At the outer end of each gripper jaw, a small block holds the M5 x 45 screw that adjusts a switch target. Take the screw's axis as datum. The block hangs in a pocket 28 mm wide, from a ceiling 7.1 mm above the axis with an M3 thread 9 mm to one side; the fixed housing passes 7.4 mm below. The screw's head is 8.5 mm across and 5 mm high and must turn freely until a separate strap, drawn on by an M3 screw 7.5 mm to the other side, presses on it. The strap is 27.6 mm wide and needs a second point to bear on. 600 a year, hand forces only.

Hand forces and a small block make 6061 bar the simple choice, milled in three set-ups.

The block is 27.9 mm wide, a close fit that keeps it square in the pocket, and 14.2 mm high, so it seats on the ceiling and clears the housing by 0.3 mm. Its body is 10 mm thick.

The setting screw's head sits in a counterbore 4 mm deep and so stands 1 mm proud. A heel 2 mm wide and also 1 mm high runs along the far edge. The strap then rests level on head and heel, and the lock screw between them presses on both.

The fixing screw goes up from below, 9 mm off the axis, where it clears the setting screw. Its head is sunk well below the surface.

The part in FreeCAD (millimetres):

```python
"""Cam holder."""

import FreeCAD as App
import Part
from FreeCAD import Vector

SMALL_LEAD_IN = 0.3
THREAD_LEAD_IN = 0.2
CLEAR = {3: 3.4, 5: 5.5, 8: 9, 12: 13.5, 16: 17.5}  # ISO 273, medium
COUNTERBORE = {3: 6, 5: 9, 8: 15, 12: 20, 16: 25}
CAM_SPINDLE_HEAD_H = 5
CAM_POCKET_W = 28
HOLDER_L = 10
HOLDER_H = 14.2
HOLDER_PLAY = 0.1
HOLDER_CHAMFER = 1
HOLDER_SCREW_Y, HOLDER_SCREW_SEAT = -9, 5.5
HEEL_W, HEEL_H = 2, 1  # as high as the setting screw's head stands proud
SPINDLE_SEAT = CAM_SPINDLE_HEAD_H - HEEL_H
LOCK_SCREW_Y = 7.5
LOCK_THREAD_D = 3
HOLDER_W = CAM_POCKET_W - HOLDER_PLAY


def hole(mouth, inward, *steps, lead):
    """A stepped hole inward from its mouth: (diameter, depth) for each step, a lead-in at its mouth."""
    r = steps[0][0] / 2
    cone = Part.makeCone(r + lead, r, lead, mouth, inward)
    bores = [Part.makeCylinder(d / 2, depth, mouth, inward) for d, depth in steps]
    return cone.multiFuse(bores).removeSplitter()


UP = Vector(0, 0, 1)
LEFT = Vector(-1, 0, 0)

# Block with a heel for the clamp along one edge of its outer end
holder = Part.makeBox(HOLDER_L + HEEL_H, HOLDER_W, HOLDER_H,
                      Vector(-HOLDER_L / 2, -HOLDER_W / 2, -HOLDER_H / 2))
holder = holder.makeChamfer(HOLDER_CHAMFER, [e for e in holder.Edges if e.BoundBox.XLength > HOLDER_L])
holder = holder.cut(Part.makeBox(HEEL_H, HOLDER_W, HOLDER_H,
                                 Vector(HOLDER_L / 2, -HOLDER_W / 2 - HEEL_W, -HOLDER_H / 2)))

# Seat of the setting screw, the lock screw's thread and the fixing screw's hole
holder = holder.cut(hole(Vector(HOLDER_L / 2, 0, 0), LEFT,
                         (COUNTERBORE[5], SPINDLE_SEAT), (CLEAR[5], HOLDER_L), lead=SMALL_LEAD_IN))
holder = holder.cut(hole(Vector(HOLDER_L / 2, LOCK_SCREW_Y, 0), LEFT,
                         (LOCK_THREAD_D, HOLDER_L), lead=THREAD_LEAD_IN))
holder = holder.cut(hole(Vector(0, HOLDER_SCREW_Y, -HOLDER_H / 2), UP,
                         (COUNTERBORE[3], HOLDER_SCREW_SEAT), (CLEAR[3], HOLDER_H), lead=SMALL_LEAD_IN))

result = holder.removeSplitter()
Part.show(result)
```
